Between the drive that turns a humanoid's leg about the vertical and the drive that swings it forward sits this part, two to a robot and 80 a year. From the point where the two axes cross, the upper drive's output faces down 67 mm above, with a 20 mm spigot, six M5 threads on a 40 mm circle and a 5 mm dowel 20 mm outboard; the swing drive's mounting plane lies 28 mm outboard, with a 72 mm pilot and six M5 threads on a 90 mm circle, its body 102 mm across reaching 109 mm inboard and its output face 11 mm outboard of the plane. The leg loads the part with 68 kg of robot, up to 157 N m about either horizontal axis and 71 N m about the vertical.

Two faces at right angles call for an angle bracket. I mill it from a 7075 block: both outer faces with their seats first, then the inside of the angle, half from each side. The inside corner gets the cutter's 6 mm radius.

The upright is 10 mm thick, 1 mm less than the room before the output face, and its M5 heads are sunk. It is round about the drive, 53 mm in radius.

The shelf is also 10 mm thick, with its underside 57 mm above the crossing point. The drive's body reaches up to 51 mm. In the 6 mm between them lie the upper joint's 5 mm screw heads, so the bracket must be screwed on before the swing drive goes in.

The angle is weakest beside the corner, where it is 72 mm wide: 157,000 / (72 × 10² / 6) = 131 MPa, about a quarter of the alloy's yield. Toward its free end the shelf narrows to a 28 mm radius round the upper output.

CAD program (OpenSCAD, mm):

```openscad
// Hip bracket. From the yaw output to the pitch module; its origin lies on both axes.

$fn = 180;
eps = 0.01;

YAW_TO_PITCH = 78;  // down from the yaw module's face to the pitch axis
BREAK = 0.5;        // lead-in on pilots and seats
CORNER = 6;         // inside corners of milled links
CLEARANCE = 5.5;    // M5
HEAD = 8.5;         // ISO 4762: head diameter, M5
DOWEL_SLIP = 0.03;

// Hip pitch module
HIP_OD = 102;
HIP_PLATE = 10;     // thickness of the link that it is mounted on
HIP_PCD = 90;
HIP_PILOT = 72;

// Yaw module, of the ankle's size
ANKLE_FACE = 11;    // the output face
ANKLE_SPIGOT = 20;
ANKLE_OUT_PCD = 40;
ANKLE_DOWEL = 5;

LEG_PLATE = 10;
PITCH_FACE = 28;    // yaw axis to the face of the hip pitch module
SINK = 5.2;         // depth of the counterbores

top = YAW_TO_PITCH - ANKLE_FACE;
out = PITCH_FACE + HIP_PLATE;
r = HIP_OD / 2 + 2;
half = 36;
under = top - LEG_PLATE;

module ring_of(pcd, count = 6, start = 0) {
    for (k = [0 : count - 1])
        rotate([0, 0, start + 360 * k / count])
            translate([pcd / 2, 0, 0])
                children();
}

// The room of a hole that goes down from z = 0.
module drilled(d, depth) {
    translate([0, 0, -depth - eps])
        cylinder(d = d, h = depth + 2 * eps);
}

// The room of a fitted bore that goes down from z = 0, with a lead-in at its bottom.
module bored(d, depth, bottom) {
    rotate_extrude()
        polygon([
            [0, eps],
            [0, -depth - eps],
            [d / 2 + bottom + eps, -depth - eps],
            [d / 2, bottom - depth],
            [d / 2, eps]
        ]);
}

// The room of a clearance hole, counterbored by sink.
module screw_hole(depth, sink = 0) {
    drilled(CLEARANCE, depth);
    if (sink > 0)
        translate([0, 0, -sink])
            cylinder(d = HEAD + 0.5, h = sink + eps);
}

// Pilot bore and counterbored holes for the hip pitch module.
module mount_holes() {
    bored(HIP_PILOT, HIP_PLATE, BREAK);
    ring_of(HIP_PCD, start = 30)
        screw_hole(HIP_PLATE, SINK);
}

// Pilot bore, screw holes and dowel hole in the plate on the yaw output.
module hub_holes() {
    bored(ANKLE_SPIGOT, LEG_PLATE, BREAK);
    ring_of(ANKLE_OUT_PCD, start = 30)
        screw_hole(LEG_PLATE);
    // The dowel hole ends level with the plate where it meets the inside corner.
    difference() {
        translate([ANKLE_OUT_PCD / 2, 0, 0])
            drilled(ANKLE_DOWEL + DOWEL_SLIP, LEG_PLATE);
        translate([PITCH_FACE - CORNER + eps, -ANKLE_DOWEL, 0])
            cube([CORNER, 2 * ANKLE_DOWEL, 1]);
    }
}

// The angle seen from the side, x and z.
module side_profile() {
    offset(r = -CORNER) offset(delta = CORNER)
        polygon([
            [-28, top],
            [-28, under],
            [PITCH_FACE, under],
            [PITCH_FACE, -r - 1],
            [out, -r - 1],
            [out, top]
        ]);
}

// The outline seen along the pitch axis, y and z.
module front_profile() {
    hull() {
        circle(r);
        polygon([[-half, under - CORNER], [half, under - CORNER], [0, 0]]);
    }
    translate([-half, under - CORNER])
        square([2 * half, LEG_PLATE + CORNER + 1]);
}

// What is cut away round the nose of the upper plate.
module nose_cut() {
    difference() {
        translate([-30, -r])
            square([30 + PITCH_FACE - CORNER, 2 * r]);
        hull() {
            circle(28);
            polygon([[PITCH_FACE - CORNER, -half], [PITCH_FACE - CORNER, half], [0, 0]]);
        }
    }
}

module bracket() {
    difference() {
        intersection() {
            rotate([90, 0, 0])
                linear_extrude(2 * r + 2, center = true)
                    side_profile();
            translate([-30, 0, 0])
                rotate([90, 0, 90])
                    linear_extrude(70)
                        front_profile();
        }
        translate([0, 0, under - eps])
            linear_extrude(LEG_PLATE + 2 * eps)
                nose_cut();
        translate([0, 0, under])
            rotate([180, 0, 0])
                hub_holes();
        translate([out, 0, 0])
            rotate([0, 90, 0])
                mount_holes();
    }
}

bracket();
```
